After each closing, a freewheel must stop a circuit breaker's camshaft from swinging back, and this part is its fixed outer ring on the inner face of a 25 mm steel frame plate. The bought sprag cage is 16 mm wide, runs between tracks of 87.29 and 103.96 mm, and lies from 2 to 18 mm off the plate; it is rated at 1250 N m with peaks of 2500 N m. The camshaft's bearing, 90 mm outside, stands 1.5 mm proud of the plate and is the reference for concentricity, while a flywheel turns close round the ring with a recess of 158 mm diameter whose floor is 20 mm off the plate; 400 rings are needed a year.

Sprags wedge between two hard tracks, so the ring needs a very hard surface on a tough body. Case-hardening steel 16MnCr5 gives both, with a deep case because the contact pressure reaches below the skin. It is turned from tube and ground after hardening.

A lip 2 mm thick with a 90 mm bore fits over the bearing's outer ring, but can't centre the race on it: the bearing's corner is rounded by at least 1.5 mm, which is all that stands proud of the plate, so the lip finds no cylinder to sit on, and the 9 mm screw holes alone would let the race shift by 0.5 mm. So the race has two through holes for 8 mm dowels 28 mm long, opposite each other on the screws' circle and midway between screws. They are honed to 8.02 mm after hardening, which would warp a finished hole. Before the bearing goes in, a ground plug of 89.97 mm, put through the lip into the bearing's seat, centres the race; the screws are then tightened, and the plate is drilled and reamed 12 mm deep through the two holes. The plate's designer is asked for these two 8 mm holes, to be made at assembly. The dowels are set in the plate with retaining compound and slide in the race. The race comes off while the bearing is pressed in, because the plug's play can leave the lip 0.03 mm off the seat, where it would catch the bearing; it then goes back over the dowels. Track and lip are ground in one chucking, so they agree. The lip also keeps the sprag cage off the bearing.

The flywheel's recess limits the outside to 154 mm, with 2 mm of air, and the height to 18.5 mm, with 1.5 mm. The wall round the track is still 25 mm thick between the screws, which resists the sprags' spreading force; at each counterbore only 7 mm of it lie behind the track, and at each dowel hole 10 mm.

Eight M8 screws on a 132 mm circle hold it. At the peak each takes 2500 N m / (0.066 m × 8) = 4.7 kN. Tightened to 25 kN, a screw of class 10.9 holds 25 kN × 0.15 = 3.8 kN by friction. That covers the rated torque, at 2.4 kN each, but at the peak the screws alone would let the ring slip; the two dowels take the rest, about 4 kN each. The screws' heads are sunk in counterbores 11 mm deep, clear of the turning flywheel.

The model, in OpenSCAD:

```openscad
// Sprag race; z = 0 lies on the frame plate

$fn = 192;
eps = 0.01;

NJ308 = [40, 90, 23];
BEARING_PROUD = 2;  // the lip's thickness; the bearing's outer ring stands 1.5 proud
SPRAG = [87.29, 103.96, 16];
RACE_D = 154;
RACE_T = 18.5;
RACE_SCREWS = [8, 132];  // count, pitch circle diameter
RACE_COUNTERBORE = [4.5, 7, 11];  // hole radius, counterbore radius, counterbore depth
RACE_DOWELS = [2, 8.02];  // count, hole diameter, honed after hardening; on the screws' circle
SNUG = 0.008;  // radial play of the lip's bore round the bearing's outer ring

r = SPRAG[1] / 2;
pilot = NJ308[1] / 2 + SNUG;
depth = BEARING_PROUD;

module circle_of(count, diameter) {
    for (k = [0 : count - 1])
        rotate([0, 0, 360 * k / count])
            translate([diameter / 2, 0, 0])
                children();
}

// Through hole with its counterbore, down from z = 0
module counterbore_hole(radius, bore_radius, bore_depth, through) {
    translate([0, 0, -through - eps])
        cylinder(r = radius, h = through + 2 * eps);
    translate([0, 0, -bore_depth])
        cylinder(r = bore_radius, h = bore_depth + eps);
}

difference() {
    rotate_extrude()
        polygon([
            [pilot, 0],
            [RACE_D / 2, 0],
            [RACE_D / 2, RACE_T],
            [r + 0.6, RACE_T],
            [r, RACE_T - 1],
            [r, depth],
            [pilot, depth]
        ]);

    translate([0, 0, RACE_T])
        circle_of(RACE_SCREWS[0], RACE_SCREWS[1])
            counterbore_hole(RACE_COUNTERBORE[0], RACE_COUNTERBORE[1], RACE_COUNTERBORE[2], RACE_T);

    // Dowel holes, midway between screws
    rotate([0, 0, 180 / RACE_SCREWS[0]])
        circle_of(RACE_DOWELS[0], RACE_SCREWS[1])
            translate([0, 0, -eps])
                cylinder(d = RACE_DOWELS[1], h = RACE_T + 2 * eps);
}
```
